- Upper plate of a coffee plunger filter. It backs the mesh against the liquid and carries the spring that presses the mesh rim on the glass.
- Datum: upper face of the flat mesh, z = 0, on the rod axis.
- Glass bore: 84 ±0.5 mm; rigid metal must not touch it.
- Mesh rim: upright from about z = 5.4 to 8, just inside the bore, with a 3 mm bend below.
- Spring: plain helix, 0.7 mm wire, 5.1 mm outside, 60 coils, 256 mm long free, closed to a ring. In the glass its centreline radius is 39.2 mm, and it should press at about z = 6. It must follow the bore and stay preloaded outside the glass.
- Rod: 5 mm. A nut, 10 mm across flats, pushes from above with 40 N.
- A hub lip, 10 mm wide, stands up to z = 0.35 and must stay free.
- Coffee flows up through the plate. 100,000 a year.

The plate is 0.8 mm stainless 304, blanked, dished, then trimmed and pierced, so the holes keep their shape. At 79 mm across it clears the bore by 2.5 mm a side.

Its edge is raised 5.5 mm, which puts the spring's centre at z = 5.9. Sixty radial slots, one per coil, hold the helix. Each is 1.4 mm wide; the sloping wire needs 0.7 + 0.8 x 4.1 / (π x 4.4) = 0.94 mm to screw through.

The slots are 2.6 mm long, so the coils slide as the bore varies. Their outer ends stop the ring at a centreline radius of 40.15 mm, or 252 mm round. The spring is 256 mm long, so it stays preloaded. Outside the slots 1.2 mm of edge remains.

Twelve 8 mm and twelve 4.5 mm holes give about 790 mm² for the coffee. A central dome, raised 0.75 mm, clears the hub's lip by 0.4 mm.

The model, in FreeCAD:

```python
"""Spiral plate."""

import math

import FreeCAD as App
import Part
from FreeCAD import Vector

ROD_D = 5
SPIRAL_R, SPIRAL_T, PLATE_BEND, DISH_R0, DISH_R1, DISH_H = 39.5, 0.8, 2.4, 29, 34.5, 5.5
DOME_R0, DOME_R1, DOME_H = 6, 8.5, 0.75
FLOW_HOLES = [(14.5, 4.5, 12), (23, 8, 12)]  # radius of their circle, diameter, count
COILS = 60
COIL_SLOT_R, COIL_SLOT_L, COIL_SLOT_W = 37, 2.6, 1.4  # the coil is screwed through these, and slides in them as the ring is squeezed


def bend_arc(before, corner, after, radius, offset):
    """Start, middle and end of a bend in the underside, or of its parallel at an offset above."""
    a0 = math.atan2(corner[1] - before[1], corner[0] - before[0])
    a1 = math.atan2(after[1] - corner[1], after[0] - corner[0])
    side = math.copysign(1, a1 - a0)
    setback = radius * math.tan(abs(a1 - a0) / 2)
    cx = corner[0] - setback * math.cos(a0) - side * radius * math.sin(a0)
    cz = corner[1] - setback * math.sin(a0) + side * radius * math.cos(a0)
    reach = offset - side * radius
    return [Vector(cx - reach * math.sin(a), 0, cz + reach * math.cos(a)) for a in (a0, (a0 + a1) / 2, a1)]


def dish(underside, thickness, bend):
    """A round pressing of even thickness above the line of its underside, which is level at both ends."""
    corners = list(zip(underside, underside[1:], underside[2:]))
    (x0, z0), (x1, z1) = underside[0], underside[-1]

    profile = []
    last = Vector(x0, 0, z0)
    for corner in corners:
        start, middle, end = bend_arc(*corner, bend, 0)
        profile += [Part.LineSegment(last, start), Part.Arc(start, middle, end)]
        last = end
    rim_bottom, rim_top = Vector(x1, 0, z1), Vector(x1, 0, z1 + thickness)
    profile += [Part.LineSegment(last, rim_bottom), Part.LineSegment(rim_bottom, rim_top)]
    last = rim_top
    for corner in reversed(corners):
        start, middle, end = bend_arc(*corner, bend, thickness)
        profile += [Part.LineSegment(last, end), Part.Arc(end, middle, start)]
        last = start
    axis_top = Vector(x0, 0, z0 + thickness)
    profile += [Part.LineSegment(last, axis_top), Part.LineSegment(axis_top, Vector(x0, 0, z0))]

    face = Part.Face(Part.Wire([curve.toShape() for curve in profile]))
    return face.revolve(Vector(0, 0, 0), Vector(0, 0, 1), 360)


def polar_array(shape, count):
    """Copies of a shape, evenly spaced around the Z axis."""
    return [shape.rotated(Vector(0, 0, 0), Vector(0, 0, 1), 360 * i / count) for i in range(count)]


SPIRAL_LINE = [(0, DOME_H), (DOME_R0, DOME_H), (DOME_R1, 0), (DISH_R0, 0), (DISH_R1, DISH_H), (SPIRAL_R, DISH_H)]
SPIRAL_HOLES = [(0, ROD_D + 0.3, 1), *FLOW_HOLES]

plate = dish(SPIRAL_LINE, SPIRAL_T, PLATE_BEND)
for r, d, count in SPIRAL_HOLES:
    plate = plate.cut(polar_array(Part.makeCylinder(d / 2, DISH_H, Vector(r, 0, 0)), count))

slot_r = COIL_SLOT_W / 2
x0 = COIL_SLOT_R - COIL_SLOT_L / 2 + slot_r
x1 = COIL_SLOT_R + COIL_SLOT_L / 2 - slot_r
outline = [
    Part.LineSegment(Vector(x0, -slot_r, DISH_H), Vector(x1, -slot_r, DISH_H)),
    Part.Arc(Vector(x1, -slot_r, DISH_H), Vector(x1 + slot_r, 0, DISH_H), Vector(x1, slot_r, DISH_H)),
    Part.LineSegment(Vector(x1, slot_r, DISH_H), Vector(x0, slot_r, DISH_H)),
    Part.Arc(Vector(x0, slot_r, DISH_H), Vector(x0 - slot_r, 0, DISH_H), Vector(x0, -slot_r, DISH_H)),
]
slot = Part.Face(Part.Wire([curve.toShape() for curve in outline])).extrude(Vector(0, 0, SPIRAL_T))
plate = plate.cut(polar_array(slot, COILS))

result = plate
Part.show(result)
```
